Four uprights form the corners of two frames that hold a glass pane inside a tilting cradle. Measured from the lower end, each meets two 40 mm square beams with an M8 thread in the end, on one side at 20 and 895 mm, and on the opposite side a 15 mm side plate with M8 threads at 350 and 620 mm; the frame is 915 mm high overall. Cross bars must clamp to the front at any height, no screw head may stand proud because the frames slide in between the side plates, and each upright carries about 400 N at any tilt up to 75°; the year's need is 24.

Cross bars that clamp at any height ask for a slot along the whole part, so it is a 915 mm length of 40 × 40 mm slotted profile in 6063.

- **Beam screws:** at 20 and 895 mm, 9 mm holes run right through, with a 15 mm counterbore on the outer side.
- **Plate screws:** at 350 and 620 mm the counterbores are on the other face, so these go in from inside the frame.
- **Counterbore depth:** the slot is 12.2 mm deep, so 12.5 mm cuts just past it. The heads bear on the solid core, not on the slot's thin lips, and lie 4.5 mm below the surface.
- **Load:** at a modest 8 kN each, the two plate screws hold 2 × 8 × 0.15 = 2.4 kN by friction, six times the 400 N when it runs along the upright. At 75° it lies mostly across, and has a lever: if all of it came in at the lower beam, the screw at 350 mm would take 400 × (620 − 20) / (620 − 350) = 890 N. It holds 1.2 kN, so the margin there is only 1.35, and the 8 kN must really be reached.
- **Making:** sawn square and drilled in one jig, so all four match.

CAD program (CadQuery, mm):

```python
"""Cradle post."""

import cadquery as cq

TAP_DRILL = {3: 2.5, 4: 3.3, 5: 4.2, 6: 5, 8: 6.8, 10: 8.5, 12: 10.2}
CLEAR = {3: 3.4, 4: 4.5, 5: 5.5, 6: 6.6, 8: 9, 10: 11, 12: 13.5}
COUNTERBORE = {3: 6.5, 4: 8, 5: 10, 6: 11, 8: 15, 10: 18, 12: 20}
CELL = 40
SLOT = [(4.1, 0), (4.1, 4.5), (9.2, 4.5), (9.2, 7.5), (4.5, 12.2)]  # half width, depth
PROFILE = dict(corner=1.5, corner_void=(11, 18), bolt_sink=12.5)
CRADLE = dict(low=-485, high=430)
CHEEK = dict(screws_z=135)


def span(size, centre=0):
    return (centre - size / 2, centre + size / 2)


def slot_outline():
    """The outside of a slotted profile of one cell."""
    half = CELL / 2
    side = [(PROFILE["corner"] - half, -half)]
    side += [(-w, d - half) for w, d in SLOT] + [(w, d - half) for w, d in reversed(SLOT)]
    side.append((half - PROFILE["corner"], -half))
    points = []
    for _ in range(4):
        points += side
        side = [(-v, u) for u, v in side]
    return points


CRADLE_MID = (CRADLE["low"] + CRADLE["high"]) / 2
BEAMS_Z = (CRADLE["low"] + CELL / 2, CRADLE["high"] - CELL / 2)
length = CRADLE["high"] - CRADLE["low"]
places = [z - CRADLE_MID for z in BEAMS_Z]
outward = span(2 * CHEEK["screws_z"], -CRADLE_MID)

# Slotted profile along z, centred on the origin.
void_low, void_high = PROFILE["corner_void"]
void_size, void_pitch = void_high - void_low, void_low + void_high
bar = (
    cq.Workplane("XY", origin=(0, 0, -length / 2))
    .polyline(slot_outline())
    .close()
    .rarray(void_pitch, void_pitch, 2, 2)
    .rect(void_size, void_size)
    .extrude(length)
)
bar = bar.cut(
    cq.Workplane("XY", origin=(0, 0, -length / 2)).circle(TAP_DRILL[8] / 2).extrude(length)
)

bar = (
    bar.copyWorkplane(cq.Workplane("ZX", origin=(0, CELL / 2, 0)))
    .pushPoints([(z, 0) for z in places])
    .cboreHole(CLEAR[8], COUNTERBORE[8], PROFILE["bolt_sink"], CELL)
)
bar = (
    bar.copyWorkplane(cq.Workplane("XZ", origin=(0, -CELL / 2, 0)))
    .pushPoints([(0, z) for z in outward])
    .cboreHole(CLEAR[8], COUNTERBORE[8], PROFILE["bolt_sink"], CELL)
)

result = bar
```
